The beam joins a lifting carriage to the turning wrist of a plate gripper, 500 a year. From the wrist axis toward the carriage, it holds two 12 x 21 x 5 mm ball bearings at 0 within a height of 12 mm, a belt motor at 71.6 mm (M2.5 on a 23 mm square, standing 11 mm above, its 13 mm pulley hub reaching 5 mm down into the beam, with the belt needing tension), cover posts (M3) at 32 mm and, 7 mm to each side, at 116 mm, and the carriage on top from 157 to 179 mm, with M4 threads at 162 and 173 mm. The wrist's 4 mm stop pin rises 3 mm into the beam at a radius of 19 mm and must stop at 0 degrees, where it is farthest from the carriage, and at 180 degrees, anticlockwise seen from above, with an M5 x 0.5 proximity switch over its path at 15 degrees. The cover leaves 39 mm of width, 52 mm round the wrist, and a 30 mm slot near the carriage. A jam lifts with 60 N at 80 mm beyond the wrist.

The bearings and their height settle the thickness: 12 mm takes a 5 mm seat from each face, with a 2 mm shoulder between. Both seats are bored for a press fit. Milling from 6061 bar suits this number of holes and pockets on two faces.

In plan the beam fills what the cover leaves: 50 mm round the wrist, 37 mm along the arm and 24 mm through the slot. The highest stress is at the first carriage screw, where a jam makes 60 x 242 = 14.5 N m. Even if the 8 mm counterbore went right through, 16 x 12 mm would remain and see about 38 MPa.

An arc groove underneath, 4.6 mm wide and 4 mm deep, stops the wrist pin after 180 degrees. The switch screws in from above, over that groove. A 19 mm hole gives the motor's pulley hub room, and the motor's holes are 3.5 mm for M2.5 screws, so it can shift to tension the belt.

The part in OpenSCAD (millimetres):

```openscad
// Arm beam, in the machine's coordinates: the wrist axis is at x = 0, y = -171,
// the carriage lies toward +y, and the underside is at z = 237.

$fn = 96;

PLATE_T = 6;
FRONT_Y = 24;
TOWER_Y = FRONT_Y - PLATE_T;
GUIDE_H = 10;
WRIST_CENTRES = 71.6;
WRIST_MOTOR_Z = 260;
STOP_R = 19;
WRIST_Y = -171;
ARM_Y = -35;
BEAM_Z = 237;
BEAM_TOP = 249;
POSTS = [[-7, -55], [7, -55], [0, -139]];
HUB_D = 50;
BEARING_D = 21;
WRIST_MOTOR_Y = WRIST_Y + WRIST_CENTRES;
PRESS = 0.02;

BEAM_W = 37;
NECK_W = 24;
NECK_R = 3.5;
HUB_FILLET = 6;
SHOULDER_Y = ARM_Y - 2;
GROOVE_W = 4.6;
GROOVE_DEPTH = 4;
GROOVE_END = 89.2;
BEAM_SEAT_Z = BEAM_Z + 4.5;
MOTOR_SEAT_Z = WRIST_MOTOR_Z - 16.5;
eps = 0.01;

// Points of an arc, without its last one.
function arc(c, r, from, to, n = 48) =
    [for (i = [0 : n - 1])
        let (a = from + (to - from) * i / n)
        c + r * [cos(a), sin(a)]];

module plan() {
    // beam and hub
    offset(r = -HUB_FILLET) offset(delta = HUB_FILLET) {
        translate([-BEAM_W / 2, WRIST_Y])
            square([BEAM_W, SHOULDER_Y - WRIST_Y]);
        translate([0, WRIST_Y])
            circle(d = HUB_D);
    }
    // neck, with filleted roots
    translate([-NECK_W / 2, SHOULDER_Y - 1])
        square([NECK_W, TOWER_Y - GUIDE_H - SHOULDER_Y + 1]);
    difference() {
        translate([-NECK_W / 2 - NECK_R, SHOULDER_Y - 1])
            square([NECK_W + 2 * NECK_R, NECK_R + 1]);
        for (s = [1, -1])
            translate([s * (NECK_W / 2 + NECK_R), SHOULDER_Y + NECK_R])
                circle(r = NECK_R);
    }
}

module groove() {
    a = GROOVE_END;
    w = GROOVE_W / 2;
    polygon(concat(
        arc([0, 0], STOP_R + w, -a, a, 96),
        arc(STOP_R * [cos(a), sin(a)], w, a, a + 180),
        arc([0, 0], STOP_R - w, a, -a, 96),
        arc(STOP_R * [cos(a), -sin(a)], w, 180 - a, 360 - a)
    ));
}

module through(d) {
    translate([0, 0, BEAM_Z - eps])
        cylinder(d = d, h = BEAM_TOP - BEAM_Z + 2 * eps);
}

// A clearance hole, counterbored from below up to the head's seat.
module sunk_hole(d, head_d, seat_z) {
    through(d);
    translate([0, 0, BEAM_Z - eps])
        cylinder(d = head_d, h = seat_z - BEAM_Z + eps);
}

difference() {
    translate([0, 0, BEAM_Z])
        linear_extrude(BEAM_TOP - BEAM_Z)
            plan();

    for (y = [WRIST_Y, WRIST_MOTOR_Y])
        translate([0, y, 0])
            through(19);

    // bearings 6801
    for (z = [BEAM_Z - eps, BEAM_TOP - 5])
        translate([0, WRIST_Y, z])
            cylinder(d = BEARING_D - PRESS / 2, h = 5 + eps);

    // the stop pin's groove
    translate([0, WRIST_Y, BEAM_Z - eps])
        linear_extrude(GROOVE_DEPTH + eps)
            groove();

    // beam screws M4
    for (y = [-9, 2])
        translate([0, y, 0])
            sunk_hole(4.5, 8, BEAM_SEAT_Z);

    // wrist motor screws M2.5; the motor shifts to tension the belt
    for (i = [1, -1], j = [1, -1])
        translate([i * 23 / 2, WRIST_MOTOR_Y + j * 23 / 2, 0])
            sunk_hole(3.5, 5.6, MOTOR_SEAT_Z);

    for (post = POSTS)
        translate(post)
            through(3);

    // the wrist's probe
    translate([0, WRIST_Y, 0])
        rotate([0, 0, 15])
            translate([0, -STOP_R, 0])
                through(5);
}
```
